We need the long side member of a welded base frame for a welding robot and its positioner. The frame measures 2,500 x 2,030 mm outside and stands on the floor, which is the datum. The end members are 80 mm high and 45 mm wide, and meet yours in 45° mitres.

A 15 mm deck lies inside the frame with its top 80 mm above the floor. Cross bearers, 65 mm high, butt against your member's inner face under that deck. All of these are welded on.

While the frame is levelled on its corner screws, the member carries about 12 kN spread over 2.45 m. Afterwards the machine stands on separate jacks. Workshop floor, with spatter and dust. 120 a year.

The frame's height and the end members' width leave me an 80 x 45 section. A channel in S235 gives that from stock, and needs only two saw cuts.

I turn its flat back inward. Deck and bearers then meet a plain vertical face that is easy to weld, and the legs point outward. The back is 2,410 mm long and the outer edges 2,500, which follows from the mitres.

The model draws the wall 8 mm throughout. The stock channel to order, UPN 80, has flanges that taper about 8 mm, and a 6 mm back. Levelling is the worst case: 12 kN x 2.45 m / 8 = 3.7 kN m. The stock channel's section modulus is about 26,500 mm³, so the stress is some 139 MPa, against a yield of 235. There are no holes, as everything that joins this member is welded to it. It is painted with the finished frame.

The model, in build123d:

```python
"""Side channel. Its length runs along z and its height along x, both from the middle, so the floor is at x = 40. Its back lies on y = 0, and its legs point out of the frame, toward +y."""

import math
from dataclasses import dataclass
from build123d import *

HERE = Location()
ON_X = Plane.YZ.location
OFF_Y = Rot(90, 0, 0)
CUT = Mode.SUBTRACT
PITCH = {3: 0.5, 4: 0.7, 5: 0.8, 6: 1, 8: 1.25, 10: 1.5, 12: 1.75, 14: 2, 16: 2, 30: 2}  # coarse, but for M30


def up(z):
    return Pos(0, 0, z)


@dataclass
class Drilled:
    """Holes from z = 0 of at downward. kind: "drill", "flat" (counterbore), "tap" or "ream"."""
    name: str
    at: Location
    points: list
    d: float
    depth: float
    kind: str = "drill"
    through: bool = True


@dataclass
class Bored:
    """A round recess from z = 0 of at downward. rough: what is open before it is cut. A fit has a lead-in, a long one if an O-ring enters. cast: only its stock is left to cut."""
    name: str
    at: Location
    d: float
    depth: float
    rough: float = 0
    fit: bool = False
    cast: bool = False
    o_ring: bool = False

    @property
    def lead_in(self):
        """Its length, and its angle to the axis."""
        return O_RING_LEAD_IN if self.o_ring else (LEAD_IN, 45)


@dataclass
class Pocket:
    """A recess or window w x h with corners r, from z = 0 of at downward."""
    name: str
    at: Location
    w: float
    h: float
    r: float
    depth: float


@dataclass
class Faced:
    """An open flat w x h at z = 0 of at, from which stock is taken."""
    name: str
    at: Location
    w: float
    h: float
    stock: float


LEAD_IN = 0.5
O_RING_LEAD_IN = (3, 30)
FRAME_Y = (-270, 2140)
CHANNEL = (80, 45, 8)


def oblong(w, h, r=0, x=0, y=0):
    with BuildSketch() as sketch:
        with Locations((x, y)):
            RectangleRounded(w, h, r) if r else Rectangle(w, h)
    return sketch.sketch


def outline(points, r=0):
    """A polygon with its corners rounded."""
    turning = sum(a[0] * b[1] - b[0] * a[1] for a, b in zip(points, [*points[1:], points[0]]))
    with BuildSketch() as sketch:
        Polygon(*(points if turning > 0 else points[::-1]), align=None)
        if r:
            fillet(sketch.vertices(), r)
    return sketch.sketch


def slab(sketch, z0, z1, at=HERE, mode=Mode.ADD):
    return extrude(at * up(z0) * sketch, z1 - z0, Plane(at).z_dir, mode=mode)


def turned(profile, at=HERE, mode=Mode.ADD):
    """Revolves a profile of (diameter, z)."""
    return revolve(at * OFF_Y * outline([(d / 2, z) for d, z in profile]), Axis.Z.located(at), mode=mode)


def closed(outside, inside=None):
    return [*outside, *(inside[::-1] if inside else [(0, outside[-1][1]), (0, outside[0][1])])]


def removed_by(cut):
    """What a cut takes away."""
    if isinstance(cut, Faced):
        return [slab(oblong(cut.w, cut.h), 0, cut.stock, cut.at, Mode.PRIVATE)]
    if isinstance(cut, Pocket):
        return [slab(slot(cut.w, cut.h) if 2 * cut.r == cut.h else oblong(cut.w, cut.h, cut.r), -cut.depth, 0, cut.at, Mode.PRIVATE)]
    if isinstance(cut, Bored):
        long, angle = cut.lead_in
        mouth = [(cut.d, -long), (cut.d + 2 * long * math.tan(math.radians(angle)), 0)] if cut.fit else [(cut.d, 0)]
        return [turned(closed([(cut.d, -cut.depth), *mouth]), cut.at, Mode.PRIVATE)]
    profile = [(cut.d, -cut.depth), (cut.d, 0)]
    if cut.kind == "tap" and not cut.through:
        profile = [(cut.d - PITCH[cut.d], -cut.depth - 2 * PITCH[cut.d]), (cut.d - PITCH[cut.d], -cut.depth), *profile]
    hole = turned(closed(profile), mode=Mode.PRIVATE)
    return [cut.at * Pos(x, y) * hole for x, y in cut.points]


def machine(cuts):
    """Takes a piece's faces and recesses from it, then its holes."""
    for holes in (False, True):
        if tools := [tool for cut in cuts if isinstance(cut, Drilled) == holes for tool in removed_by(cut)]:
            add(tools, mode=CUT)


def slot(length, width):
    with BuildSketch() as sketch:
        SlotOverall(length, width)
    return sketch.sketch


def channel_section(back, legs, wall):
    """A channel with its back on the x axis and its legs along +y."""
    half = back / 2
    return outline([(-half, 0), (half, 0), (half, legs), (half - wall, legs), (half - wall, wall), (wall - half, wall), (wall - half, legs), (-half, legs)])


FRAME_LENGTH = FRAME_Y[1] - FRAME_Y[0]
inside = FRAME_LENGTH
cuts = ()

half, legs = inside / 2, CHANNEL[1]
with BuildPart() as part:
    slab(channel_section(*CHANNEL), -half - legs, half + legs)
    slab(outline([(0, -half), (legs, -half - legs), (legs, half + legs), (0, half)]), -CHANNEL[0], CHANNEL[0], ON_X, Mode.INTERSECT)
    machine(cuts)

result = part.part
```
